The bending wrist of an IP67 robot arm swings ±125° in a 76 mm wide fork and has to enclose the motor of the last axis, 44 mm in diameter, which reaches from 36 mm ahead of the bend axis to 35 mm behind it. With the origin on the bend axis at mid-fork and y to the left, a reducer output meets the part at y = −31 (48 mm face, 27 mm collar, eight M3 on 36 mm, one 3 mm dowel), and a 40 mm hollow shaft with a 52 × 7 bearing and a 52 × 5 seal comes in from the left with the cables. In front, at x = 36, sits a nose with a 49 mm spigot 5 mm long and six M3 screws on a 55 mm circle. Nothing may swing wider than 60 mm from the bend axis; the tool load is 210 N at 80 mm, the drive's peak 39 N m, and 400 are needed a year.

Here the motor crosses the bend axis, so every millimetre beside it counts. I cast the housing in A356 in sand, with 3.5 mm walls and a core that leaves both ends open.

On the right, a web of 5 mm takes the reducer's screws. Its inner face lies at y = −26, so the 3 mm screw heads end 1 mm from the motor. On the left, the bearing's shoulder is only 1.5 mm thick and clears the motor by about 1 mm. The left hub face stands 1.3 mm from its tine.

The front wall is 7 mm thick, with the nose's 49 mm bore and through threads. The rear is cut off square at x = −28 and closed by a cover on four M3 screws, so the motor slides in from behind and its plugs stay in reach. A 5 mm bar cast across the inside takes the cable tie.

The body is 62 mm wide, and its corners stay within 50 mm of the bend axis.

The part in build123d (millimetres):

```python
"""Wrist housing."""

import math
from collections import namedtuple
from functools import cache
from types import SimpleNamespace as Sizes
from build123d import *

FOREARM = 335
WALL = 4.5
COVER_WALL = 3.5
DRAFT = 1.5
STOCK = 2
PRINT = 15
LEAD_IN = 0.4
PITCH = {2: 0.4, 2.5: 0.45, 3: 0.5, 4: 0.7, 5: 0.8, 6: 1, 10: 1, 16: 1.5}
CLEARANCE = {2: 2.2, 2.5: 2.9, 3: 3.4, 4: 4.5, 5: 5.5, 6: 6.6, 10: 11}
SLIP = 0.02
PRESS = 0.02
RECESS = 0.7
FORK_PLAY = 1.3
JIG_THREAD = 9  # depth of the threads that are drilled at a slant
SEAL_LEAD = 1


def polar(radius, angle, centre=(0, 0)):
    return centre[0] + radius * math.cos(math.radians(angle)), centre[1] + radius * math.sin(math.radians(angle))


def circle(diameter, count, start=0, centre=(0, 0)):
    return [polar(diameter / 2, start + 360 * k / count, centre) for k in range(count)]


def corners(u, v, centre=(0, 0)):
    return [(centre[0] + a * u / 2, centre[1] + b * v / 2) for a, b in ((1, 1), (-1, 1), (-1, -1), (1, -1))]


GEAR_20F = Sizes(od=74, flange=6, pcd=66, n=8, m=3, body=58, depth=5, out=20, tail=11, bore=12, shaft=18, in_d=32, in_pcd=25.5, ratio=50,
                 out_d=48, out_pcd=36, out_at=range(0, 360, 45), out_m=3, out_deep=6, collar=27, dowel=(3, 8), dowel_at=67.5)
GEAR_14S = Sizes(od=62, flange=7, pcd=55, n=6, m=3, body=48, depth=11, out=17, tail=13, bore=6, shaft=12, in_d=20, in_pcd=0, ratio=50,
                 out_d=36, out_pcd=29, out_at=(75, 105, 165, 195, 255, 285), out_m=3, out_deep=6, collar=21, dowel=(3, 8), dowel_at=22.5)


def output_screws(g):
    return [polar(g.out_pcd / 2, angle) for angle in g.out_at]


def output_dowels(g, hand=1):
    """The collar centres a link and one dowel clocks it, so that it fits one way only."""
    return [polar(g.out_pcd / 2, hand * g.dowel_at)]


MOTOR_100 = Sizes(od=44, front=7, length=41, stator=34, rotor=18, stack=26, hub=8, shaft=6, bearing=(6, 15, 5), lip=1,
                  brake=14, shield=11, tie_m=2.5, tie_pcd=39, tie="Screw M2.5x30", pilot=20, pcd=28, m=3, plate_r=30,
                  face_screw="Button screw M3x8", washer=(3.2, 9, 0.8), end_screw="Button screw M3x8", plug="JST XH 4", socket=(12.3, 5.7, 5))
MOTOR_SETBACK = 11
HTD_3 = Sizes(pitch=3, land=0.38, back=0.8, groove=(1.28, 0.91, 0.3), tooth=(1.17, 0.87, 0.25))


def belt_drive(form, teeth, driven, driver):
    """Pitch radii and centre distance of an endless belt on two pulleys."""
    r1, r2 = (n * form.pitch / (2 * math.pi) for n in (driven, driver))
    free = teeth * form.pitch - math.pi * (r1 + r2)
    apart = (free + math.sqrt(free ** 2 - 8 * (r1 - r2) ** 2)) / 4
    return Sizes(form=form, teeth=teeth, driven=driven, driver=driver, r1=r1, r2=r2, apart=apart, slant=math.asin((r1 - r2) / apart))


BELT_J5 = belt_drive(HTD_3, 106, 40, 24)
PIVOT_40 = Sizes(bearing=(40, 52, 7), seal=5, opening=48, spigot=53, flange=70, thick=3, pcd=62, n=4, m=3, bore=35, seat=45)


def forked_joint(at, gear, pivot, motor, belt, toward, output, gap, lugs_at=(90, 180, 270)):
    """Levels across a forked joint, from the arm's middle plane: the reducer sits in the right tine, the pivot in the left."""
    tail = output + gear.out + gear.tail
    motor_at = polar(belt.apart, toward, at)
    return Sizes(at=at, gear=gear, pivot=pivot, motor=motor, belt=belt, toward=toward, output=output, gap=gap, hub=output + RECESS, far=gap - FORK_PLAY,
                 seat=output + gear.out - gear.flange, tail=tail, rim=tail - MOTOR_SETBACK, floor=gap + WALL, motor_at=motor_at,
                 lugs_at=lugs_at, lugs=[polar(motor.plate_r, toward + a, motor_at) for a in lugs_at])


J5 = forked_joint((FOREARM, 0), GEAR_20F, PIVOT_40, MOTOR_100, BELT_J5, 180, 31, 38)
WRIST_SIDE = [(-29, 20, 17), (-29, -20, 17), (5, -17, 20), (52, -15, 15), (52, 15, 15), (5, 17, 20)]
WRIST_HALF, WRIST_EDGE, WRIST_FRONT, WRIST_SPLIT, WRIST_SCREWS = 31, 12, 36, 28, corners(38, 62)
NOSE_SPIGOT = 49
WRIST_TIE = (14.6, 26.5)
WRIST_BAR = 5
RIGHT, LEFT = "-Y", "+Y"
AXES = {"X": ((1, 0, 0), (0, 1, 0), (0, 0, 1)), "Y": ((0, 1, 0), (1, 0, 0), (0, 0, 1)), "Z": ((0, 0, 1), (1, 0, 0), (0, 1, 0))}
ON_END = (Align.CENTER, Align.CENTER, Align.MIN)
CENTRE = [(0, 0)]


def spot(up, point=(0, 0), level=0):
    """The place at a point of the face that looks toward up, level out from the origin."""
    normal, u, v = map(Vector, AXES[up[1]])
    normal *= int(up[0] + "1")
    return Plane(u * point[0] + v * point[1] + normal * level, x_dir=u, z_dir=normal).location


def rods(up, points, diameter, low, high, mode=Mode.ADD):
    """Round bosses or holes between two levels."""
    with Locations(*[spot(up, point, low) for point in points]):
        Cylinder(diameter / 2, high - low, align=ON_END, mode=mode)


def pads(up, points, diameter, low, high, mode=Mode.ADD):
    """Round cast pads with draft; the diameter is that at the top."""
    with Locations(*[spot(up, point, low) for point in points]):
        Cone(diameter / 2 + (high - low) * math.tan(math.radians(DRAFT)), diameter / 2, high - low, align=ON_END, mode=mode)


def beyond(up, level, mode=Mode.SUBTRACT):
    """All that lies past a plane."""
    with Locations(spot(up, level=level)):
        Box(1000, 1000, 500, align=ON_END, mode=mode)


def outline(lobes, inset=0):
    """The face inside a ring of circles, taken counter-clockwise and joined by their tangents."""
    turns = []
    for (x0, y0, r0), (x1, y1, r1) in zip(lobes, lobes[1:] + lobes[:1]):
        turns.append(math.degrees(math.atan2(y1 - y0, x1 - x0) - math.acos((r0 - r1) / math.hypot(x1 - x0, y1 - y0))))
    arcs = []
    for (x, y, r), start, end in zip(lobes, turns[-1:] + turns, turns):
        swept = (end - start) % 360 - (360 if r < 0 else 0)
        arcs.append([polar(r - inset, start + swept * k / 2, (x, y)) for k in range(3)])
    with BuildSketch() as sketch:
        with BuildLine():
            for arc, following in zip(arcs, arcs[1:] + arcs[:1]):
                ThreePointArc(*arc)
                Line(arc[2], following[0])
        make_face()
    return sketch.face() if sketch.face().normal_at().Z > 0 else -sketch.face()


def drafted(lobes, low, high, true_at, inset=0, edge=0, angle=DRAFT, side=RIGHT):
    """An outline drawn out sideways with draft, true to size at one level, with its far edge rounded. No side: both."""
    with BuildPart() as part:
        with BuildSketch(Plane.XZ.offset(low)):
            add(outline(lobes, inset - (true_at - low) * math.tan(math.radians(angle))))
        extrude(amount=high - low, dir=(0, -1, 0))
        draft(part.faces().sort_by(Axis.Y)[1:-1], Plane.XZ.offset(low), angle)
        if edge:
            fillet(part.faces().sort_by(Axis.Y)[0].edges(), edge)
        if side != RIGHT:
            mirror(about=Plane.XZ, mode=Mode.REPLACE if side else Mode.ADD)
    return part.part


Cut = namedtuple("Cut", "name kind up at d top bottom")


def tapped(name, up, at, size, top, deep):
    return Cut(name, "tap", up, at, size, top, top - deep)


def tapped_through(name, up, at, size, top, bottom):
    return Cut(name, "tap", up, at, size, top, bottom - 2.5 * PITCH[size])


def clear_holes(name, up, at, size, top, bottom):
    return Cut(name, "drill", up, at, CLEARANCE[size], top, bottom - 0.5)


def output_holes(up, g, top, bottom, hand=1):
    """The holes of a link for the screws and the dowel of its reducer; a reducer that faces left has its dowel on the other hand."""
    return [clear_holes("output screws", up, output_screws(g), g.out_m, top, bottom),
            Cut("output dowel", "ream", up, output_dowels(g, hand), g.dowel[0] + SLIP, top, bottom - 0.5)]


def machine(cuts):
    """Cuts faces, pockets, bores and holes into the part that is being built."""
    for _, kind, up, at, d, top, bottom in cuts:
        if kind in ("face", "pocket"):
            (u0, v0), (u1, v1) = at
            with BuildSketch(spot(up, ((u0 + u1) / 2, (v0 + v1) / 2), bottom)) as area:
                RectangleRounded(u1 - u0, v1 - v0, d / 2) if d else Rectangle(u1 - u0, v1 - v0)
            extrude(area.sketch, top - bottom, mode=Mode.SUBTRACT)
        elif kind == "spigot":
            with BuildSketch(spot(up, at[0], bottom)) as area:
                Circle(d[1] / 2)
                Circle(d[0] / 2, mode=Mode.SUBTRACT)
            extrude(area.sketch, top - bottom, mode=Mode.SUBTRACT)
            end = Plane(spot(up, at[0], top))
            with BuildSketch(Plane(end.origin, end.x_dir, -end.y_dir)) as corner:
                Polygon((d[0] / 2 - SEAL_LEAD, 0), (d[0] / 2 + 1, -SEAL_LEAD - 1), (d[0] / 2 + 1, 0), align=None)
            revolve(corner.sketch, Axis(end.origin, end.z_dir), mode=Mode.SUBTRACT)
        elif kind == "track":
            with BuildSketch(spot(up, at[0], bottom)) as area:
                Circle(d[0] + d[1] / 2)
                Circle(d[0] - d[1] / 2, mode=Mode.SUBTRACT)
            extrude(area.sketch, top - bottom, mode=Mode.SUBTRACT)
        elif kind == "arc":
            with BuildSketch(spot(up, level=bottom)) as area:
                SlotArc(Edge.make_three_point_arc(*at), d)
            extrude(area.sketch, top - bottom, mode=Mode.SUBTRACT)
        elif kind == "land":
            with BuildPart() as waste:
                beyond(up, bottom, Mode.ADD)
                rods(up, at, d[0], bottom, top, Mode.SUBTRACT)
            add(waste.part, mode=Mode.SUBTRACT)
        elif kind == "notch":
            with BuildSketch(Plane(spot(up, level=bottom))) as area:
                for start, end in zip(at[::2], at[1::2]):
                    start, end = ((spot(up).inverse() * spot(up, p)).position for p in (start, end))
                    SlotCenterPoint((start + end) / 2, end, d)
            extrude(area.sketch, top - bottom, mode=Mode.SUBTRACT)
        elif kind == "tap":
            rods(up, at, d, bottom, top, Mode.SUBTRACT)
            rods(up, at, d - PITCH[d], bottom - 2 * PITCH[d], top, Mode.SUBTRACT)
        else:
            rods(up, at, d[1] if kind == "back face" else d, bottom, top, Mode.SUBTRACT)
            if kind in ("seat", "far seat") and top - bottom > 1.5:
                with Locations(spot(up, at[0], top - LEAD_IN)):
                    Cone(d / 2, d / 2 + LEAD_IN, LEAD_IN, align=ON_END, mode=Mode.SUBTRACT)


def hub_cuts(j, wall):
    """What is machined in the hub that turns between the tines; the pilot is bored in line with the bearing's seat"""
    gear, pivot = j.gear, j.pivot
    reach, ledge = pivot.bearing[1] / 2 + 8, j.far - pivot.seal - pivot.bearing[2]
    return [*[Cut("hub face", "face", side, [(-reach, -reach), (reach, reach)], 0, level + STOCK + 1, level) for side, level in ((RIGHT, j.hub), (LEFT, j.far))],
            Cut("output seat", "bore", RIGHT, CENTRE, gear.out_d + 0.6, j.hub, j.output),
            Cut("output pilot", "far seat", RIGHT, CENTRE, gear.collar, j.output, j.output - wall - STOCK - 0.5),
            *output_holes(RIGHT, gear, j.output, j.output - wall - STOCK, hand=-1),
            Cut("bearing seat", "seat", LEFT, CENTRE, pivot.bearing[1] - PRESS, j.far, ledge),
            Cut("opening", "bore", LEFT, CENTRE, pivot.opening, ledge, ledge - 4),
            Cut("seat of the output screws", "bore", LEFT, CENTRE, gear.out_pcd + 8, wall + STOCK + 0.5 - j.output, wall - j.output)]


def hub_bosses(j, wall, shoulder):
    """Takes the bosses for reducer output and bearing out of a hub's core"""
    rods(RIGHT, CENTRE, j.gear.out_d + 2, j.output - wall - STOCK, j.hub, Mode.SUBTRACT)
    rods(LEFT, CENTRE, j.pivot.bearing[1] + 9, j.far - j.pivot.seal - j.pivot.bearing[2] - shoulder, j.far, Mode.SUBTRACT)


def hub_prints(j):
    """Core prints through both faces of a hub."""
    with BuildPart() as prints:
        pads(RIGHT, CENTRE, j.gear.shaft - 3, 0, j.hub + STOCK + PRINT)
        pads(LEFT, CENTRE, j.pivot.opening - 6, 0, j.far + STOCK + PRINT)
    return prints.part


def casting(skin, cores, cuts, *slanted):
    """slanted: the places and the size of threads that are drilled in a jig."""
    with BuildPart() as part:
        add(skin)
        for core in cores:
            add(core, mode=Mode.SUBTRACT)
        machine(cuts)
        for places, thread in slanted:
            with Locations(*places):
                Hole(thread / 2, JIG_THREAD)
    return part.part


def wrist_body(wall=0):
    return drafted(WRIST_SIDE, 0, WRIST_HALF - wall, WRIST_HALF, wall, WRIST_EDGE - wall, side=None)


@cache
def wrist_skin():
    with BuildPart() as skin:
        add(wrist_body())
        pads(RIGHT, CENTRE, 55, 25, J5.hub + STOCK)
        pads(LEFT, CENTRE, 59, 25, J5.far + STOCK)
        beyond("+X", WRIST_FRONT + STOCK)
        beyond("-X", WRIST_SPLIT + STOCK)
    return skin.part


@cache
def wrist_core():
    """The room for the flange motor and its plugs"""
    with BuildPart() as core:
        add(wrist_body(COVER_WALL))
        beyond("+X", WRIST_FRONT - 7)
        hub_bosses(J5, 5, 1.5)
        rods("-X", WRIST_SCREWS, 8, WRIST_SPLIT - 12, WRIST_SPLIT + STOCK + 1, Mode.SUBTRACT)
        rods(RIGHT, [WRIST_TIE], WRIST_BAR, -WRIST_HALF, WRIST_HALF, Mode.SUBTRACT)
        rods("+X", CENTRE, NOSE_SPIGOT - 2 * STOCK, 0, WRIST_FRONT + PRINT)
        add(hub_prints(J5))
    return core.part


WRIST_CUTS = hub_cuts(J5, 5) + [
    Cut("front face", "face", "+X", corners(68, 78)[2::-2], 0, WRIST_FRONT + STOCK + 1, WRIST_FRONT),
    Cut("nose bore", "seat", "+X", CENTRE, NOSE_SPIGOT, WRIST_FRONT, WRIST_FRONT - 7.5),
    tapped_through("nose threads", "+X", circle(GEAR_14S.pcd, GEAR_14S.n, 90), 3, WRIST_FRONT, WRIST_FRONT - 7),
    Cut("cover face", "face", "-X", corners(80, 80)[2::-2], 0, WRIST_SPLIT + STOCK + 1, WRIST_SPLIT),
    tapped("cover threads", "-X", WRIST_SCREWS, 3, WRIST_SPLIT, 7)]

result = casting(wrist_skin(), [wrist_core()], WRIST_CUTS)
```
